Welding current must not find its way from a tailstock into the arm that it stands on. Two 8 mm steel dowels locate each tailstock, and your part separates each dowel from the iron round it. The hole in the tailstock's sole is 12 mm H7 and 16.5 mm deep, and the part must stay in it when the tailstock is lifted off. The dowel is fixed in the arm and enters 13 mm from the sole's face. It has to slide in by hand, with no more than about 0.1 mm of play. Screws normally carry the load; if they slip with the whole load at this end, each dowel takes 3000 N sideways. There are two tailstocks per machine, so plan for 600 pieces a year. Indoors, up to 40 °C.

A plain sleeve of phenolic laminate insulates and is stiff enough to locate. It is turned from rod.

The outside is 12.04 mm, a 0.04 mm press fit that keeps it in the tailstock. Pressing closes the bore by about as much, so the bore is turned to 8.1 mm. That leaves some 0.05 mm of play on the dowel: it slides in by hand and still locates. A bore turned to 8.0 mm would close onto the dowel and jam.

The sleeve is 16 mm long, so it sits flush with the sole and 0.5 mm short of the hole's floor, and surrounds all 13 mm of the dowel. Its wall is nearly 2 mm. At 3000 N the pressure is 3000 / (8 × 13) = 29 MPa. Chamfers of 0.5 mm lead both the sleeve and the dowel in.

CAD program (CadQuery, mm):

```python
"""Tailstock bush."""

import cadquery as cq

LEAD_IN = 0.5  # chamfer on bores, pilots and shaft ends
PRESS = 0.04  # a press or shrink fit's interference

DOWEL_D = 8
DOWEL_PLAY = 0.1
BUSH_D = 12
BUSH_L = 16

result = (
    cq.Workplane("XY")
    .circle((BUSH_D + PRESS) / 2)
    .circle((DOWEL_D + DOWEL_PLAY) / 2)  # its bore closes as it is pressed in, and still slides onto a dowel of the arm
    .extrude(-BUSH_L)
    .faces("|Z")
    .edges()
    .chamfer(LEAD_IN)
)
```
